- Watertight cover over a gear motor on a jetting crawler; five per machine, 200 a year.
- Datum: the face of the motor flange that the tube butts against.
- Flange: a groove of 47.4 mm diameter for the first 3 mm, with an O-ring 47 x 2, then a male M50 x 1.5 thread to 10 mm.
- Motor: 42 mm in diameter up to 162 mm, then 36 mm up to 176 mm.
- A round end piece plugs the far end at 180 mm. Its 47.96 mm spigot starts at 164 and carries an O-ring 44 x 2 in a groove of 44.8 mm diameter; a locking groove, 44 mm in diameter, lies at 174 to 177.5, and a 48.76 mm collar follows. It is turned to aim its cable, then locked.
- A frame plate stands 32 mm from the axis.
- Salt spray and stray water jets.

A plain turned tube seals best here, since both joints are round. I make it from 6061-T6, anodised so that salt doesn't pit the O-rings' seats, 54 mm outside, which leaves 5 mm to the frame plate. The 47 mm bore leaves 2.5 mm of air round the motor and a wall of 3.5 mm.

At the flange end a 50.6 mm mouth squeezes the O-ring from 2 to 1.6 mm, and the thread behind it pulls the tube against the flange. The wall is thinnest at that mouth, 1.7 mm.

At the far end a 48 mm seat takes the spigot and squeezes its O-ring by the same amount. The last part opens to 48.8 mm, so the ring slides in past the screw holes without being cut. Two M3 holes, 90° apart, take set screws that lock the end piece at any angle. Three shallow rings run round the outside near this end.

CAD program (build123d, mm):

```python
"""Motor tube. z runs along its axis; the flange's face that it butts against, the brief's datum, lies at z = 68."""

import math
from build123d import *

TUBE_MOUTH = 50.6
TUBE_D = 54
TUBE_THREAD = 50
TUBE_FROM = 68
TUBE_TO = 248
TUBE_RINGS = (222, 229, 236)  # shallow grooves round its end
NOSE_FROM = 232
NOSE_SEAT = 48
NOSE_MOUTH = 48.8
NOSE_SCREW_Z = 243.5


def ring_of(radius, count=4, start=45):
    return [(radius * math.cos(math.radians(start + 360 * k / count)), radius * math.sin(math.radians(start + 360 * k / count))) for k in range(count)]


def groove(d, root, z, width):
    return [(d, z), (root, z), (root, z + width), (d, z + width)]


POINT = math.tan(math.radians(31)) / 2  # height of a drill's point over its diameter
MOTOR_TUBE = ([(TUBE_D, TUBE_FROM, 0.4), *[corner for z in TUBE_RINGS for corner in groove(TUBE_D, TUBE_D - 0.8, z, 1.5)], (TUBE_D, TUBE_TO, 0.4)],
              [(TUBE_MOUTH, TUBE_FROM, 0.4), (TUBE_MOUTH, TUBE_FROM + 3), (TUBE_THREAD, TUBE_FROM + 3), (TUBE_THREAD, TUBE_FROM + 11), (50.4, TUBE_FROM + 11), (50.4, TUBE_FROM + 14), (47, TUBE_FROM + 14),
               (47, NOSE_FROM - 1), (NOSE_SEAT, NOSE_FROM - 1), (NOSE_SEAT, NOSE_SCREW_Z - 4), (NOSE_MOUTH, NOSE_SCREW_Z - 2.5), (NOSE_MOUTH, TUBE_TO, 0.4)])


def chamfered(parts):
    """A turned section's outside and inside as (radius, z) points, with the chamfers cut."""
    outside, inside = parts
    inside = inside or [(0, outside[0][1]), (0, outside[-1][1])]
    loop = [(p[0] / 2, p[1], p[2] if len(p) > 2 else 0) for p in (*outside, *inside[::-1])]
    cut = []
    for k, (r, z, c) in enumerate(loop):
        ways = [(n[0] - r, n[1] - z) for n in (loop[k - 1], loop[(k + 1) % len(loop)])]
        cut.append([(r + c * a / math.hypot(a, b), z + c * b / math.hypot(a, b)) for a, b in ways] if c else [(r, z)])
    return sum(cut[:len(outside)], []), sum(cut[len(outside):], [])[::-1]


def section(parts):
    """The sketch that a turned piece is revolved from."""
    outside, inside = chamfered(parts)
    with BuildSketch(Plane.XZ) as sketch:
        Polygon(*outside, *inside[::-1], align=None)
    return sketch.sketch


def facing(at, way):
    """The place at a point whose z axis points that way."""
    return Location(Plane(origin=at, z_dir=way))


def holes(places, d, depth, core=None, core_depth=None, sink=0, point=True):
    """Drilled holes that run down the z axis of each place: d to depth, then the tap's core to core_depth; sink is a 90 degree countersink."""
    last, end = core or d, core_depth or depth
    wall = [(last, -end), *([(core, -depth), (d, -depth)] if core else []), *([(d, (d - sink) / 2), (sink, 0)] if sink else [(d, 0)])]
    with BuildPart() as drill:
        with BuildSketch(Plane.XZ):
            Polygon((0, -end - last * POINT * point), *[(across / 2, z) for across, z in wall], (0, 0), align=None)
        revolve(axis=Axis.Z)
    return [drill.part.moved(place) for place in places]


NOSE_SCREWS = [facing((x, y, NOSE_SCREW_Z), (x, y, 0)) for x, y in ring_of(TUBE_D / 2)[1:3]]

with BuildPart() as tube:
    revolve(section(MOTOR_TUBE), Axis.Z)
    add(holes(NOSE_SCREWS, 3, 5), mode=Mode.SUBTRACT)

result = tube.part
```
